A robot's cable box needs a lid that also carries its two sockets. 600 are needed a year.

Datum: the middle of the box's opening, x along its length.
- The box's rim is 344 × 214 mm outside, with 12 mm corners, and 332 × 202 inside; a 2 mm rubber gasket lies on it.
- Six M5 threads in 12 mm bosses on the rim's inner side, at x −163, 0 and 163, y ±98.
- Motor socket at x 60, y −22: it needs an opening of 36 × 112 mm, long side along y, and four M4 screws at 32 × 130.
- Data socket at x −96, y 50: a 23 mm hole and four M4 screws at 26 × 26.
- Both sockets are screwed on from outside; nobody can hold a nut behind them.
- The motor socket carries up to 400 V. An M8 earth stud stands in the box.
- Pushing a plug home may load the middle with 200 N.
- Indoors, in foam dust. The lid comes off for service.

The lid is a flat plate with openings, so I laser-cut it from 5 mm S235. It is 344 × 214 mm with 12 mm corners, flush with the box's rim.

The thickness comes from the sockets' screws. With no nuts behind, the eight M4 threads are tapped in the plate itself, and 5 mm gives seven turns of 0.7 mm pitch. It also keeps the plate stiff between its screws, so that the gasket stays pressed. With 200 N in the middle of the 196 mm span, a strip only 100 mm wide would see 6 × 200 × 196 / 4 / (100 × 5²) = 24 MPa.

The six lid holes are 5.5 mm, for M5. The motor socket's window has 3 mm corners. The outline's edges are drawn sharp; they must be broken by 0.5 mm on both sides because the lid is handled at service. Paint protects the steel.

The lid is painted, lies on rubber and carries 400 V, so without an earth point a loose core could make it live. It therefore has an M6 thread at x 120, y 40. The thread and a 15 mm circle round it on the inside are masked before painting, so that the conductor's ring lies on bare steel. An M6 × 8 screw goes in from inside, through a 1.6 mm spring washer and the 1 mm ring; the 5.4 mm that are left fill the thread and shut it to the dust. I have asked the wiring's designer for a 4 mm² protective conductor from there to the box's earth stud, 350 mm long, so that the lid can be lifted 200 mm off the 130 mm deep box before the conductor is undone.

CAD program (CadQuery, mm):

```python
"""Connector plate."""

import cadquery as cq

CLEARANCE = {3: 3.4, 4: 4.5, 5: 5.5, 6: 6.6, 8: 9, 10: 11, 12: 13.5, 16: 17.5}
BOX_WIDE = 340
BOX_HIGH = 210
MOTOR_SOCKET, MOTOR_SOCKET_SCREWS, DATA_SOCKET_D, DATA_SOCKET_SCREWS = (36, 112), (32, 130), 23, (26, 26)  # Han 24B and M23 cut-outs
MOTOR_SOCKET_AT, DATA_SOCKET_AT = (60, -22, 0), (-96, 50, 0)
THICK = 5
LID_EARTH = (120, 40, 0)  # on the inside; a circle of 15 round it is kept free of paint

motor_window = (
    cq.Workplane("XY", origin=MOTOR_SOCKET_AT)
    .rect(*MOTOR_SOCKET)
    .extrude(THICK)
    .edges("|Z")
    .fillet(3)
)

plate = (
    cq.Workplane("XY")
    .rect(BOX_WIDE + 4, BOX_HIGH + 4)
    .extrude(THICK)
    .edges("|Z")
    .fillet(12)
    .cut(motor_window)
)

# lid screws
plate = (
    plate.faces(">Z")
    .workplane(origin=(0, 0, 0))
    .rarray(BOX_WIDE / 2 - 7, BOX_HIGH - 14, 3, 2)
    .hole(CLEARANCE[5])
)

# data socket
plate = plate.faces(">Z").workplane(origin=DATA_SOCKET_AT).hole(DATA_SOCKET_D)

# socket threads
for place, screws in ((MOTOR_SOCKET_AT, MOTOR_SOCKET_SCREWS), (DATA_SOCKET_AT, DATA_SOCKET_SCREWS)):
    plate = plate.faces(">Z").workplane(origin=place).rarray(*screws, 2, 2).hole(4)

# earth thread
plate = plate.faces(">Z").workplane(origin=LID_EARTH).hole(6)

result = plate
```
